One plate separates a servo's gears from its motor and carries both. Datum: centre of the case's top face, z up, x toward the output.

- Case recess: 37.6 × 17.6 × 2.2 mm deep, solid within 2.2 mm of the screws at (±17.6, ±7.6) and 1.8 mm of those at (3.4, ±8.3).
- Cover walls above: x = ±18.68, y = ±8.68; the deck locates them.
- Motor below x = −9.2: nose 5.5 × 1 mm, M1.6 screws at y = ±5.5. Its 3.84 mm pinion reaches z = 1.8 and drives a 14.7 mm wheel at x = −0.5, z = 0.35 to 1.35.
- Over that pinion, a fixed 1.98 mm pin. Its gear runs on a face at z = 6.4 and is hollow, 7.4 mm, below.
- Bush 4 × 1.8 mm at x = −0.5.
- At x = 10: bearing bore 6 mm, z = 1.9 to 4.9, 280 N. Below it a sensor: nose 5 × 1 mm, 3 mm shaft, 1.6 × 5 mm screws at y = ±6.3, ears 1.2 mm.

30,000 yearly.

The hard part is a pin that must stand on the same axis as the motor pinion beneath it. A tower 6.8 mm across at its foot rises to z = 6.4 and grips the pin over its top 2 mm. Lower down it is hollow and open toward the driven wheel. The mould core rises through the motor's pilot to form this room, so no slide is needed. That suits glass-filled nylon, moulded.

The motor's pilot is a full circle with 0.02 mm of play, which sets the first mesh.

The bearing's inner ring presses onto a hollow 6.03 mm post, through which the sensor's shaft passes. At stall, 280 N × 3.4 mm / 34 mm³ gives about 28 MPa at its foot. A flat on the post clears the 14.7 mm wheel.

Bosses 1.6 mm high give the sensor's screws their full 3.8 mm of thread. Six ridges, 0.02 mm tight a side, locate the cover.

The model, in CadQuery:

```python
"""Gear deck."""

import math
import cadquery as cq

LENGTH = 40
WIDTH = 20
DRAFT = 0.5
OUTPUT_X = 10
CENTRE_X = OUTPUT_X - 10.5  # centre shaft
MOTOR_X = CENTRE_X - 8.7  # motor and gear pin
CORNER_X = 17.6
CORNER_Y = 7.6
TOP_X = 3.4
TOP_Y = 8.3
SEAT_WALL, SEAT_DEPTH, SEAT_R, SEAT_PLAY = 1.2, 2.2, 1.1, 0.1
SIDE_BOSS_R = 1.8
CORNER_SEAT_R = 2.2
INSIDE_R = 0.3
RIDGE_T = 0.9  # locating ridges
PRESS = 0.03
BUSH_PRESS = 0.04
PIN_PRESS = 0.02
LEAD_IN = 0.15
SHAFT_D = 1.98
GEAR_PIN_Z = 4.4
BUSH_D = 4
HUB_D = 6.8
BEARING_BORE = 6
BEARING_W = 3
LOWER_BEARING_Z = 1.9
TOWER_D, TOWER_Z, CAP_Z, PINION_ROOM_D = 6.8, 6.4, 3.6, 4.4
WINDOW_X, CAP_R = 0.9, 2.6  # the tower opens toward the first wheel; there its cap stays inside the motor's pilot
DECK_RIDGE_H, POT_BOSS_H, POT_PILOT_D = 1.6, 1.6, 1.3
MOTOR_NOSE_D = 5.5
MOTOR_NOSE_L = 1
PILOT_PLAY = 0.02
MOTOR_SCREW_Y = 5.5
POT_SCREW_Y = 6.3
POT_NOSE_D = 5
POT_NOSE_L = 1
POT_SHAFT_D = 3


def half_chord(radius, x):
    """Height of a circle above its centre line, at x from its centre."""
    return math.sqrt(radius**2 - x**2)


def seat():
    """Plate that fills the case's seats, less the play: it passes inside the corner screws and the top screws."""
    x, y = LENGTH / 2 - SEAT_WALL - SEAT_PLAY, WIDTH / 2 - SEAT_WALL - SEAT_PLAY
    top_screws = (
        cq.Workplane("YX", origin=(TOP_X, TOP_Y, 0))
        .circle(SIDE_BOSS_R + SEAT_PLAY)
        .extrude(SEAT_DEPTH)
        .mirror("XZ", union=True)
    )
    return (
        cq.Workplane("XY")
        .rect(2 * x, 2 * y)
        .extrude(-SEAT_DEPTH)
        .cut(corner_notches(CORNER_SEAT_R + SEAT_PLAY))
        .cut(top_screws)
        .edges("|Z")
        .filter(lambda e: abs(e.Center().x) > x - 0.01 or abs(e.Center().y) > y - 0.01)
        .fillet(SEAT_R - SEAT_PLAY)
    )


def corner_notches(radius):
    """Open corners round the four long screws."""
    return (
        cq.Workplane("XY")
        .rarray(2 * (CORNER_X + 4 - radius), 2 * (CORNER_Y + 4 - radius), 2, 2)
        .rect(8, 8)
        .extrude(-SEAT_DEPTH)
        .edges("|Z")
        .fillet(radius)
    )


def window_outline(z, grow):
    """Outline of the tower's window at height z, grown outward: it leaves the round cap."""
    x, r = WINDOW_X - grow, CAP_R - grow
    far_x, side_y = WINDOW_X + TOWER_D / 2 + grow, (TOWER_D + 1.5) / 2 + grow
    y = half_chord(r, x)
    return (
        cq.Workplane("XY", origin=(MOTOR_X, 0, z))
        .moveTo(x, -side_y)
        .lineTo(x, -y)
        .threePointArc((r, 0), (x, y))
        .lineTo(x, side_y)
        .lineTo(far_x, side_y)
        .lineTo(far_x, -side_y)
        .close()
        .val()
    )


def deck_underside():
    """What is cored from below: whole pilots for motor and potentiometer, and through the motor's pilot the room under the tower's cap."""
    post_h = SEAT_DEPTH + LOWER_BEARING_Z + BEARING_W - 0.1
    x, pilot_r, room_r = WINDOW_X - 0.3, MOTOR_NOSE_D / 2 - 0.02, PINION_ROOM_D / 2
    pilot_y, room_y = half_chord(pilot_r, x), half_chord(room_r, x)
    motor = cq.Workplane("XY", origin=(MOTOR_X, 0, -SEAT_DEPTH))
    pot = cq.Workplane("XY", origin=(OUTPUT_X, 0, -SEAT_DEPTH))
    return (
        motor.moveTo(x, -room_y)
        .lineTo(x, -pilot_y)
        .threePointArc((pilot_r, 0), (x, pilot_y))
        .lineTo(x, room_y)
        .threePointArc((-room_r, 0), (x, -room_y))
        .close()
        .extrude(SEAT_DEPTH + CAP_Z, taper=2 * DRAFT)
        .union(
            cq.Workplane("XY", origin=(MOTOR_X, 0, -SEAT_DEPTH))
            .circle((MOTOR_NOSE_D + PILOT_PLAY) / 2)
            .extrude(MOTOR_NOSE_L + 0.2)
        )
        .union(pot.circle((POT_NOSE_D + PILOT_PLAY) / 2).extrude(POT_NOSE_L + 0.2))
        .union(
            cq.Solid.makeCone(
                POT_SHAFT_D / 2 + 0.3, POT_SHAFT_D / 2 + 0.18, post_h, cq.Vector(OUTPUT_X, 0, -SEAT_DEPTH)
            )
        )
    )


taper, ridge_y = math.tan(math.radians(2 * DRAFT)), WIDTH / 2 - SEAT_WALL - SEAT_PLAY - RIDGE_T / 2
ridge_x = (LENGTH - WIDTH) / 2 + ridge_y

# six ridges, tight in the cover, with its draft and a lead-in
ridges = (
    cq.Workplane("XY")
    .pushPoints([(-ridge_x, 0), (ridge_x, 0)])
    .slot2D(6, RIDGE_T, 90)
    .pushPoints([(x, y) for x in (MOTOR_X, OUTPUT_X) for y in (-ridge_y, ridge_y)])
    .slot2D(6, RIDGE_T)
    .extrude(DECK_RIDGE_H, taper=DRAFT)
    .faces(">Z")
    .edges()
    .chamfer(0.25)
)
deck = seat().union(ridges)

# tower for the gear pin
deck = (
    deck.union(cq.Solid.makeCone(TOWER_D / 2, TOWER_D / 2 - taper * TOWER_Z, TOWER_Z, cq.Vector(MOTOR_X, 0, 0)))
    .edges(cq.selectors.BoxSelector((MOTOR_X - 4, -4, -0.1), (MOTOR_X + 4, 4, 0.1), boundingbox=True))
    .fillet(INSIDE_R)
)
window = cq.Solid.makeLoft([window_outline(0, 0), window_outline(TOWER_Z, taper * TOWER_Z)], True)
gear_pin = cq.Workplane("XY", origin=(MOTOR_X, 0, GEAR_PIN_Z)).circle((SHAFT_D - PIN_PRESS) / 2).extrude(TOWER_Z)
deck = deck.cut(window).cut(gear_pin)

# carries the lower bearing; its flat clears the first wheel
r, top = (BEARING_BORE + PRESS) / 2, LOWER_BEARING_Z + BEARING_W - 0.1
post = (
    cq.Workplane("XZ")
    .polyline(
        [
            (0, 0),
            (HUB_D / 2 + 0.4, 0),
            (HUB_D / 2 + 0.1, LOWER_BEARING_Z),
            (r, LOWER_BEARING_Z),
            (r, top - 2 * LEAD_IN),
            (r - LEAD_IN, top),
            (0, top),
        ]
    )
    .close()
    .revolve(360, (0, 0), (0, 1))
    .cut(cq.Workplane("XY").box(2, 10, top, centered=(True, True, False)).translate((-r + 0.2 - 1, 0, 0)))
)
deck = (
    deck.union(post.translate((OUTPUT_X, 0, 0)))
    .edges(cq.selectors.BoxSelector((OUTPUT_X - 4, -4, -0.1), (OUTPUT_X + 4, 4, 0.1), boundingbox=True))
    .fillet(INSIDE_R)
)

pot_screws = [(OUTPUT_X, -POT_SCREW_Y), (OUTPUT_X, POT_SCREW_Y)]
for x, y in pot_screws:
    deck = deck.union(cq.Solid.makeCone(1.8, 1.7, POT_BOSS_H, cq.Vector(x, y, 0)))
deck = deck.cut(cq.Workplane("XY").pushPoints(pot_screws).circle(POT_PILOT_D / 2).extrude(5, both=True))

deck = (
    deck.cut(deck_underside())
    .pushPoints([(MOTOR_X, -MOTOR_SCREW_Y), (MOTOR_X, MOTOR_SCREW_Y)])
    .hole(2 * 0.9, SEAT_DEPTH)
    .pushPoints([(CENTRE_X, 0)])
    .hole(BUSH_D - BUSH_PRESS, SEAT_DEPTH)
)

result = deck
```
